Power, signal, gas and welding lines enter a robot through a round panel at the rear of its base. The housing between base and panel is wanted, 2,000 a year.

Datum: the base's flat rear face, with z outward from it and the panel's centre as origin.

- Panel: 220 mm across, seated at z = 66, with six M5 screws on a 200 mm circle, the first at 30°.
- Base: a lead window, 100 × 52 mm with R10 corners, centred 43 mm below the origin. Round it are four M6 holes at 96 × 68 mm.
- The housing may touch the base within 128 × 100 mm round that window; elsewhere it stays 10 mm clear.
- Panel fittings reach 16 mm inward from the panel's seat.
- Splash and dust must stay out (IP54).
- The leads pass a rubber grommet, which is pressed from the panel's side into a window in the housing, as large as the base's. Its edge needs 2 mm of flat floor all round.

The panel is much larger than the patch where the box may touch. So the box has two steps: a 124 × 96 mm foot, and a round body that begins 16 mm off the base.

A356 poured in a metal die gives this shape in one piece, and the yearly number pays for the die. The round body opens from 216 to 220 mm toward the panel, and its inside from 206 to 210 mm, so the core draws out through the mouth and the outer die comes off toward the base. Walls are 5 mm.

The floor of the foot is 6 mm thick under the M6 heads, which are reached through the open mouth. Six tapered pillars inside carry the M5 threads, 12 mm deep.

The rim is cast 2 mm high and faced to 66 mm, so the panel has a flat ring to seal on. Bare metal does not keep splash out: a bead of silicone goes on that ring and round the inner side of each M5 hole, and another under the foot, outside the M6 holes. The grommet shuts the window.

The part in CadQuery (millimetres):

```python
"""Connector box."""

import math
import cadquery as cq

PITCH = {2.5: 0.45, 3: 0.5, 4: 0.7, 5: 0.8, 6: 1, 8: 1.25, 10: 1.5, 12: 1.75, 16: 2}
TAP_DRILL = {3: 2.5, 4: 3.3, 5: 4.2, 6: 5, 8: 6.8, 10: 8.5, 12: 10.2, 16: 14}
CLEARANCE = {3: 3.4, 4: 4.5, 5: 5.5, 6: 6.6, 8: 9, 10: 11, 12: 13.5, 16: 17.5}


class BOX:
    d = 220
    neck = (124, 96)
    drop = 43
    foot = 16
    deep = 66
    wall = 5
    window = (100, 52)
    span = (96, 68)
    floor = 6
    circle = 200
    screws = 6
    start = 30


def taper(size, *levels):
    """A ruled loft through (height, inset, radius) of a rounded rectangle, under the neck."""
    sections = [
        cq.Sketch()
        .rect(size[0] - 2 * inset, size[1] - 2 * inset)
        .vertices()
        .fillet(radius)
        .moved(cq.Location(cq.Vector(0, 0, height)))
        for height, inset, radius in levels
    ]
    return cq.Workplane("XY").placeSketch(*sections).loft(ruled=True).translate((0, -BOX.drop, 0))


def turn(points):
    """Revolves a section of (radius, height) about Z."""
    return cq.Workplane("XZ").polyline(points).close().revolve(360, (0, 0, 0), (0, 1, 0))


def cone(low, high, cut):
    """A cone between two (diameter, height), its lower edge chamfered."""
    (r0, z0), (r1, z1) = (low[0] / 2, low[1]), (high[0] / 2, high[1])
    part = cut / math.hypot(r1 - r0, z1 - z0)
    return turn([
        (0, z0),
        (r0 - cut, z0),
        (r0 + (r1 - r0) * part, z0 + (z1 - z0) * part),
        (r1, z1),
        (0, z1),
    ])


def point_of(diameter):
    return diameter / 2 * math.tan(math.radians(20))


def tap(screw, depth):
    """A blind thread, its core hole drilled on past it."""
    core, floor = TAP_DRILL[screw], depth + 2 * PITCH[screw]
    return turn([
        (0, 0),
        (screw / 2, 0),
        (screw / 2, -depth),
        (core / 2, -depth),
        (core / 2, -floor),
        (0, -floor - point_of(core)),
    ])


rim, floor = BOX.deep + 2, BOX.foot + BOX.wall

bosses = (
    cq.Workplane("XY", origin=(0, 0, floor - 1))
    .polarArray((BOX.circle + 3) / 2, BOX.start, 360, BOX.screws, rotate=False)
    .eachpoint(cq.Solid.makeCone(17 / 2, 14 / 2, rim + 2 - (floor - 1)), True)
)
room = (
    cone((BOX.d - 2 * BOX.wall - 4, floor), (BOX.d - 2 * BOX.wall, rim + 1), 3)
    .cut(bosses)
    .union(taper(BOX.window, (-1, 0, 10), (BOX.floor, -0.3, 10)))
    .union(taper(BOX.neck, (BOX.floor, BOX.wall, 11), (floor + 1, BOX.wall - 1, 11)))
)
outside = cone((BOX.d - 4, BOX.foot), (BOX.d, rim), 4).union(
    taper(BOX.neck, (0, 0, 16), (BOX.foot + 1, -1, 16))
)

top = cq.Workplane("XY", origin=(0, 0, BOX.deep))
box_holes = (
    cq.Workplane("XY", origin=(0, -BOX.drop, 0))
    .rarray(*BOX.span, 2, 2)
    .circle(CLEARANCE[6] / 2)
    .extrude(BOX.floor)
)
threads = top.polarArray(BOX.circle / 2, BOX.start, 360, BOX.screws, rotate=False).eachpoint(
    tap(5, 12).val(), True
)

result = (
    outside.cut(room)
    .cut(top.circle((BOX.d + 10) / 2).extrude(5))
    .cut(box_holes)
    .cut(threads)
)
```
